Two of these, facing each other, hold the screw that opens and shuts a gripper. Positions are from the screw's axis.
- Bearing 688 (8 × 16 × 5 mm), fitted from the inner face.
- Base plate 30 mm below, with M4 screws from beneath at −16 and +32 mm, 5 mm outward of the inner face.
- Gearmotor on one stand only: axis parallel at +60 mm, against the inner face, 16 mm pilot, two M3 threads on a level line, 26 mm apart. A toothed belt of fixed length joins motor and screw outside the stand.
- Posts stand 13.5 mm outward of the inner face; the underside of a cover lies 48.5 mm above the axis.
- Load: up to 150 N along the screw if one finger jams.
- Both stands are to be identical.
- 400 a year; cleanroom.

The belt cannot be tensioned, so the 60 mm between bearing and motor must be right as made. Both bores are therefore milled in one setting in a single plate of 6061-T6.

The plate is 104 × 48 × 10 mm. The bearing's seat is 5 mm deep, and the 5 mm behind it, bored to 13 mm, form a shoulder that takes the screw's thrust. Ten millimetres also gives the M4 foot threads 3 mm of metal on each side, and leaves 3.5 mm to the posts.

The motor's pilot enters a 16 mm through bore. Its M3 screws come from outside and sink 3.5 mm deep, so their heads stay clear of the belt. The second stand keeps the motor's holes unused, which saves a second part number.

The model, in FreeCAD:

```python
"""Spindle stand."""

import FreeCAD as App
import Part
from FreeCAD import Vector

Y, Z = Vector(0, 1, 0), Vector(0, 0, 1)
ORIGIN = Vector(0, 0, 0)
LEAD_IN, PRESS = 0.5, 0.02  # a pressed seat is N7, this much under its bearing or pin; the 688's is half as much under
PITCH = {3: 0.5, 4: 0.7, 5: 0.8, 6: 1, 8: 1.25, 12: 1.75}
CLEAR = {3: 3.4, 4: 4.5, 5: 5.5, 6: 6.6, 8: 9, 12: 13.5}
SUNK = {3: 6.5, 4: 8, 5: 10, 6: 11}
BEARING_688 = (8, 16, 5)
SEAT_688 = round(BEARING_688[1] + PRESS / 2 - PRESS, 2)
GRIPPER_H = 530
GRIPPER_T = 10
BASE_TOP = GRIPPER_H + GRIPPER_T
SPINDLE_H = 570
STAND_T = 10
STAND_SCREWS = (-16, 32)
GRIP_MOTOR_X = 60
GEARMOTOR_CIRCLE = 26


def drill(shape, diameter, points, way, depth):
    for point in points:
        shape = shape.cut(Part.makeCylinder(diameter / 2, depth, point, way))
    return shape


def tap(shape, size, points, way, depth):
    """A blind thread, with its core hole three pitches deeper."""
    shape = drill(shape, size, points, way, depth)
    return drill(shape, size - PITCH[size], points, way, depth + 3 * PITCH[size])


def counterbore(shape, size, points, way, depth):
    shape = drill(shape, CLEAR[size], points, way, depth)
    return drill(shape, SUNK[size], points, way, size + 0.5)


def seat(shape, diameter, point, way, depth):
    """A fitted bore with its lead-in."""
    shape = drill(shape, diameter, [point], way, depth)
    return shape.cut(Part.makeCone(diameter / 2 + LEAD_IN, diameter / 2, LEAD_IN, point, way))


sole = BASE_TOP - SPINDLE_H
stand = Part.makeBox(GRIP_MOTOR_X + 20 + 24, STAND_T, 18 - sole, Vector(-24, 0, sole))
stand = stand.makeFillet(2, [e for e in stand.Edges if abs(e.Length - STAND_T) < 1e-6])
stand = drill(stand, 13, [ORIGIN], Y, STAND_T)
stand = seat(stand, SEAT_688, ORIGIN, Y, BEARING_688[2])
stand = seat(stand, 16, Vector(GRIP_MOTOR_X, 0, 0), Y, STAND_T)
motor_screws = [Vector(GRIP_MOTOR_X + dx, STAND_T, 0) for dx in (GEARMOTOR_CIRCLE / 2, -GEARMOTOR_CIRCLE / 2)]
stand = counterbore(stand, 3, motor_screws, -Y, STAND_T)
stand = tap(stand, 4, [Vector(x, STAND_T / 2, sole) for x in STAND_SCREWS], Z, 12)

result = stand
Part.show(result)
```
